A lifting mast rolls forward and back between two truck legs. On each side, one part links the mast to its rollers; 200 a year.

From the rear roller's centre, x forward and z up:

- Front roller at x 540, z 0. Both rollers sit on studs with 20 mm spigots.
- With the full load the front roller pushes up with 26 kN and the rear one down with 12 kN.
- The mast is held by M14 bolts at (426, -35), (426, 35), (426, 705) and (524, 705). Pads 5 mm thick stand between it and this part.
- Mast and leg are 25 mm apart, pads included, and nothing may rub.
- Between the legs, the underside of the truck's deck is at z 80. With the mast drawn in, the deck reaches forward to x 193 there.
- A cross plate joins the inner face at x 300 to 325.
- A pipe clamp needs M6 threads at x 315 and 355, z 265.
- A lift ram stands outside at x 462, its axis 40 mm from this part's outer face. Its foot is welded to that face at z 118 to 138 and its collar at z 187 to 232. It presses down on the foot with up to 28 kN.
- Weight this far forward costs stability.

The part is a flat bracket: a long foot along the leg and a tall back for the mast. I laser-cut it from 15 mm S355 plate. With the 5 mm pads it leaves 5 mm to the leg. The foot passes 7 mm under the deck.

The foot is about 175 mm deep where it meets the back. There the rear roller bends it with 12 kN x 270 mm = 3.2 kN m, about 42 MPa. It tapers towards the rear roller, where the moment fades. The back rises to z 745, just above the upper bolts. They stand 670 mm or more above the lower ones, so the mast's moment becomes small bolt forces.

The ram loads the plate hardest. Its axis is 48 mm from the plate's middle, so it bends the plate sideways with 28 kN x 48 mm = 1.3 kN m. Over some 200 mm of the plate's width that is about 180 MPa, half the yield strength of S355.

That doesn't settle the life of the foot's weld, where this stress returns with every full lift. Such a weld stands about 80 MPa for 2 million lifts, but 180 MPa for only some 175,000. The sum leaves the whole moment to the plate on one side of the foot, and the other side takes a share. So the strain beside the weld must be measured under full load before the part is released; above 80 MPa, the plate needs stiffening there.

To save weight, material comes out of the middle: two 80 mm holes in the foot, and a window of 94 x 393 mm behind the ram.

Stud holes are 20.5 mm, so the studs can be set true before welding. Mast bolts get 15.5 mm clearance holes; the clamp's two holes are tapped.

The part in build123d (millimetres):

```python
"""Reach side. x runs forward and z up, but the rear roller's centre lies at x 760, z 215; y = 0 is the middle of the plate's thickness."""

import math
from functools import cache
from build123d import *

SIDES = (-1, 1)  # the pipe clamp's rear and front hole
FREE = {3: 3.4, 4: 4.5, 5: 5.5, 6: 6.6, 8: 9, 10: 11, 12: 13.5, 14: 15.5, 16: 17.5, 20: 22}  # ISO 273 clearance holes
EDGE_R, OPENING_D = 0.3, 50  # on large pieces that a hand can meet, cut edges and round openings from that size up are brushed round; small pieces are tumbled
RAIL_W = 160
STUD_SPIGOT = 20
DECK_TOP = 305
PLATE = 10
DECK_LOW = DECK_TOP - PLATE
RAIL_Z = DECK_LOW - RAIL_W / 2
MAST_X = 1235
MAST_LOW = 100
MAST_BACK = MAST_X - RAIL_W / 2
MAST_FRONT = MAST_X + RAIL_W / 2
REACH_ROLLER_X = (760, 1300)
REACH_CROSS_X = 1060
MAST_BOLTS = [(1186, 180), (1186, 250), (1186, 920), (1284, 920)]
REACH_SIDE_T = 15
RAM_X = 1222
RAM_COLLAR_Z = 402
PIPE_X = 1095
PIPE_CLAMP_Z = 480
PIPE_CLAMP_PITCH = 40


def turn_at(a, b, c):
    """The angle through which the line a, b, c turns at b; to the left is positive."""
    u, v = (b[0] - a[0], b[1] - a[1]), (c[0] - b[0], c[1] - b[1])
    return math.atan2(u[0] * v[1] - u[1] * v[0], u[0] * v[0] + u[1] * v[1])


def rounded_line(corners, closed):
    """Lines through corners (u, v), with an arc at each corner that is given as (u, v, radius)."""
    runs = []
    for k, b in enumerate(corners):
        here = Vector(b[0], b[1])
        if len(b) < 3 or not b[2]:
            runs.append([here])
            continue
        a, c = corners[k - 1], corners[(k + 1) % len(corners)]
        back, on = (Vector(a[0], a[1]) - here).normalized(), (Vector(c[0], c[1]) - here).normalized()
        half = abs(turn_at(a, b, c)) / 2
        leg = b[2] * math.tan(half)
        runs.append([here + back * leg, here + (back + on).normalized() * b[2] * (1 / math.cos(half) - 1), here + on * leg])
    edges = []
    for k, run in enumerate(runs):
        if len(run) == 3:
            edges.append(Edge.make_three_point_arc(*run))
        after = runs[(k + 1) % len(runs)][0]
        if (closed or k < len(runs) - 1) and (after - run[-1]).length > 1e-4:
            edges.append(Edge.make_line(run[-1], after))
    return Wire(edges)


def outline(*corners, mode=Mode.ADD):
    """Adds a polygon with rounded corners to the open sketch."""
    face = Face(rounded_line(corners, True))
    add(face if face.normal_at().Z > 0 else -face, mode=mode)


def panel(u0, u1, v0, v1, r=0, mode=Mode.ADD):
    outline((u0, v0, r), (u1, v0, r), (u1, v1, r), (u0, v1, r), mode=mode)


def window(u0, u1, v0, v1, r):
    panel(u0, u1, v0, v1, r, Mode.SUBTRACT)


def holes(points, d):
    with Locations(*points):
        Circle(d / 2, mode=Mode.SUBTRACT)


def round_rims(part, radius, through, seat_d=0, least_d=OPENING_D):
    """Rounds both rims of each cut in the open part. through: the stock's thickness, or a section's length. Holes under least_d and a bored seat stay as they are; radius 0 leaves the blank."""
    normals = {}
    for face in part.faces() if radius else ():
        for edge in face.edges():
            normals.setdefault(edge, []).append(face.normal_at(edge.position_at(0.5)))
    rims = [edge for edge, pair in normals.items() if pair[0].get_angle(pair[-1]) > 45 and abs(edge.length - through) > 0.1]
    if rims:
        fillet([edge for edge in rims if not edge.is_closed or least_d <= round(edge.length / math.pi, 2) != seat_d], radius)


@cache
def make_reach_side(edge_r=EDGE_R):
    with BuildPart() as part:
        with BuildSketch(Plane.XZ):
            top = DECK_LOW - 7
            outline((REACH_ROLLER_X[0] - 45, 150, 20), (1000, MAST_LOW + 12, 100), (1345, MAST_LOW + 12, 15), (1345, top, 15), (MAST_FRONT, top + 30), (MAST_FRONT, 960, 10), (MAST_BACK - 5, 960, 10),
                    (REACH_CROSS_X, 520, 30), (REACH_CROSS_X - 30, top, 40), (REACH_ROLLER_X[0] - 45, top, 20))
            holes([(x, RAIL_Z) for x in REACH_ROLLER_X], STUD_SPIGOT + 0.5)
            holes(MAST_BOLTS, FREE[14])
            window(RAM_X - 42, RAM_X + 52, RAM_COLLAR_Z + 75, 870, 40)  # behind the lift ram
            holes([(x, RAIL_Z - 10) for x in (870, 990)], 80)
            holes([(PIPE_X + s * PIPE_CLAMP_PITCH / 2, PIPE_CLAMP_Z) for s in SIDES], 6)
        extrude(amount=REACH_SIDE_T / 2, both=True)
        round_rims(part, edge_r, REACH_SIDE_T)
    return part.part


result = make_reach_side()
```
